- Short arm that carries the outer strip of a cart's deck, from the main beam out to the side skirt.
- Datum: the beam's upright outer face; heights from the deck's underside.
- The skirt's inner face is 240 mm out. The deck lies directly on top.
- At ten of the 14 places a cross member, a box 80 wide and 120 deep with its top at the deck, meets the same beam from the other side.
- Load: up to 18 kN anywhere along the arm, from a bearer under an off-centre ten-tonne load.
- Joined to painted steelwork, in a workshop that is at times damp.
- 280 needed a year.

Where a cross member stands behind the beam, the arm should carry straight on from it. I therefore use the same hollow section, 80 × 120 × 8 in S235, so that the walls line up through the beam.

Strength is then ample. With the whole load at the tip, 18 kN × 240 mm = 4.3 kN m on 86 cm³ gives 50 MPa, against a yield of 235.

The arm is sawn square to 240 mm and fills the gap from beam to skirt, so it backs the skirt as well as the deck. The beam and the skirt close its ends, so an 8 mm hole in the lower wall lets hot air out during welding. It sits underneath, where water from the deck doesn't run in. Sawing and one drilled hole are all the work there is.

The part in CadQuery (millimetres):

```python
"""Outrigger, centred on the origin: the beam's outer face is at x = -120, and the deck's underside at z = 60."""

import cadquery as cq

WIDTH = 2000
OVERHANG = 6
SIDE_X = WIDTH / 2 - OVERHANG
SKIRT_T = 4
BEAM_X = 675
BEAM_W = 150
BEAM_OUT = BEAM_X + BEAM_W / 2
MEMBER_W, MEMBER_H, MEMBER_T, MEMBER_R = 80, 120, 8, 12
OUTRIGGER_L = SIDE_X - SKIRT_T - BEAM_OUT
VENT_D = 8


def box_section(length):
    outer = cq.Workplane("XY").box(length, MEMBER_W, MEMBER_H).edges("|X").fillet(MEMBER_R)
    inner = (
        cq.Workplane("XY")
        .box(length, MEMBER_W - 2 * MEMBER_T, MEMBER_H - 2 * MEMBER_T)
        .edges("|X")
        .fillet(MEMBER_R - MEMBER_T)
    )
    return outer.cut(inner)


length = OUTRIGGER_L

vent = (
    cq.Workplane("XY", origin=(-length / 4, 0, -MEMBER_H / 2))
    .circle(VENT_D / 2)
    .extrude(MEMBER_T, both=True)
)

result = box_section(length).cut(vent)
```
